A dog toy is switched on by a push from below, at a place where dogs also bite. This part passes the push to a small switch. Datum: underside of the circuit board, on the switch's axis; depths are measured down toward the skin.

- Switch: 6 × 6 mm body, plunger tip at 4.3 mm, 0.25 mm of travel, 1.6 N.
- A self-adhesive rubber pad, 5 mm across and 2 mm thick, goes between part and switch.
- Shell: a hole 12.3 mm across, its inner face at 4.9 mm, the skin at 8.4 mm.
- Board: flat round the switch, free to carry load.
- Screw bosses leave a circle of 15.6 mm inside the shell.
- A bite of 100 N must not go through the switch.
- It must not fall out or be pulled out.
- Yearly need: 100,000.

The switch closes at 1.6 N and the bite is 100 N, so the load needs its own way into the board. I make the button a cup: an ABS moulding whose skirt surrounds the switch and ends 0.9 mm short of the board.

In use, the pad crosses a 0.2 mm gap and works the plunger. After 0.9 mm the skirt lands. By then the pad is squeezed by only 0.9 − 0.2 − 0.25 = 0.45 mm, which limits what the switch feels. The skirt's end has about 52 mm², so 100 N gives 2 MPa.

The skirt is 14.6 mm across, inside the 15.6 mm circle, and catches behind the 12.3 mm hole by more than 1 mm all round. The face is 12 mm across and lies 0.4 mm under the skin, with rounded edges that give teeth little hold. Inside, a shallow round pocket centres the pad.

The model, in CadQuery:

```python
"""Power button, about the switch's axis. z points up from the height of the toy's axle, so the board's underside, the datum, lies at z = -34.5."""

from math import radians, tan
import cadquery as cq

BUTTON_D = 12
BUTTON_FACE = -42.5
BUTTON_SEAT = -39.4
BUTTON_STROKE, BUTTON_GAP, PAD_D, PAD_T = 0.9, 0.2, 5, 2  # the skirt lands on the board, and the rubber pad passes about 18 N to the switch
BOARD_Z = -34.5
SWITCH_H = 4.3
PAD_SEAT = BOARD_Z - SWITCH_H - BUTTON_GAP - PAD_T


def post(d, start, end, draft):
    """A round post or hole on the z axis, d across at start and widening by the draft toward end."""
    height = abs(end - start)
    far = d + 2 * height * tan(radians(draft))
    cone = cq.Solid.makeCone(d / 2, far / 2, height, cq.Vector(0, 0, start), cq.Vector(0, 0, end - start))
    return cq.Workplane(obj=cone)


button = (
    post(BUTTON_D, BUTTON_SEAT, BUTTON_FACE, -1)
    .faces("<Z").edges().fillet(0.6)
    # the skirt stops on the shell one way and on the board the other
    .union(post(BUTTON_D + 2.6, BOARD_Z - BUTTON_STROKE, BUTTON_SEAT, -1))
    .cut(post(BUTTON_D, BUTTON_SEAT + 1, BOARD_Z, 1))
    .cut(post(BUTTON_D - 2.8, PAD_SEAT + 0.5, BOARD_Z, 1))
    .cut(post(PAD_D + 0.3, PAD_SEAT, BOARD_Z, 1))
)

result = button
```
